A robot's pedestal is a steel tube of 385 mm outside diameter with a 5 mm wall. An opening in it, 250 mm high and 50° wide, lets a fitter take out a motor, and this part closes that opening. Measured from the opening's centre, the tube has M5 threads at its four corners (±28° round the tube, ±135 mm in height) and midway along each side, eight in all. The floor flange lies 156 mm below the centre. The part carries no load, but it must keep chips and dust out of a workshop pedestal and survive a kick. 50 are needed a year.

A cover that carries nothing can be plain sheet. I take 3 mm S235, which stands a kick and takes the same paint as the pedestal. It is laser-cut flat with its holes and then rolled to the tube's 192.5 mm outside radius, so it lies on the wall without a frame.

It overlaps the opening by 20 mm all round, which makes it 290 mm high and about 210 mm along the curve. The threads then run down the middle of the lap, 10 mm from either edge. The lower edge ends 11 mm above the floor flange. The eight holes are 5.5 mm for M5, which leaves some play for the error of rolling. Metal lies on metal: that keeps out chips and dust, not a jet of water, and no washdown is asked for.

The part in build123d (millimetres):

```python
"""Hatch. The z axis is the tube's, and z = 0 is the underside of the floor flange; the opening's centre lies at z = 181, 20 degrees round from x."""

import math
from build123d import *

CLEARANCE = {3: 3.4, 4: 4.5, 5: 5.5, 6: 6.6, 8: 9, 10: 11}
COUNTERBORE = {3: 6, 4: 8, 5: 10, 6: 11, 8: 15, 10: 18}
TUBE_D = 385
HATCH_AT, HATCH_ANGLE, HATCH_Z, HATCH_H, HATCH_T, HATCH_LAP = 20, 50, 181, 250, 3, 20  # the way out for the J1 motor
NEAR = (0, -1, 0)
BEHIND = (1, 0, 0)
HANGING = (Align.CENTER, Align.CENTER, Align.MAX)


def face(way, x=0, y=0, z=0):
    """A frame at x, y, z whose own z looks the given way."""
    return Location(Plane(origin=(x, y, z), x_dir=NEAR if way[0] else BEHIND, z_dir=way))


def turned(angle):
    return Rot(0, 0, angle)


def raised(height):
    return Pos(0, 0, height)


def lifted(places, height):
    return [place * raised(height) for place in places]


HATCH_LAP_ANGLE = math.degrees(HATCH_LAP / (TUBE_D / 2))
HATCH_HOLES = [turned(HATCH_AT + side * (HATCH_ANGLE + HATCH_LAP_ANGLE) / 2) * face(BEHIND, TUBE_D / 2, 0, HATCH_Z + level * (HATCH_H + HATCH_LAP) / 2)
               for side in (-1, 0, 1) for level in (-1, 0, 1) if side or level]


def bore(places, d, depth):
    with Locations(places):
        Cylinder(d / 2, depth, align=HANGING, mode=Mode.SUBTRACT)


def screw_holes(places, m, depth, sunk=0):
    bore(places, CLEARANCE[m], depth)
    if sunk:
        bore(places, COUNTERBORE[m], sunk)


def broken(corners):
    """The corners (radius, z) of a half section; a third number chamfers that corner."""
    points = []
    for before, corner, after in zip((corners[-1], *corners), corners, (*corners[1:], corners[0])):
        if len(corner) == 2:
            points.append(corner)
            continue
        for other in (before, after):
            step = corner[2] / math.dist(corner[:2], other[:2])
            points.append(tuple(a + (b - a) * step for a, b in zip(corner[:2], other[:2])))
    return points


def half_section(*corners):
    with BuildSketch(Plane.XZ) as half:
        Polygon(*broken(corners), align=None)
    return half.sketch


def ring_section(inner, outer, bottom, top, edge=0):
    corners = (inner / 2, bottom), (outer / 2, bottom), (outer / 2, top), (inner / 2, top)
    return half_section(*[(*corner, edge) if edge and corner[0] else corner for corner in corners])


def curved(inner, outer, middle, height, at, angle):
    """A piece of a tube's wall."""
    return Solid.revolve(ring_section(inner, outer, middle - height / 2, middle + height / 2).rotate(Axis.Z, at - angle / 2).face(), angle, Axis.Z)


with BuildPart() as hatch:
    add(curved(TUBE_D, TUBE_D + 2 * HATCH_T, HATCH_Z, HATCH_H + 2 * HATCH_LAP, HATCH_AT, HATCH_ANGLE + 2 * HATCH_LAP_ANGLE))
    screw_holes(lifted(HATCH_HOLES, HATCH_T), 5, 2 * HATCH_T)

result = hatch.part
```
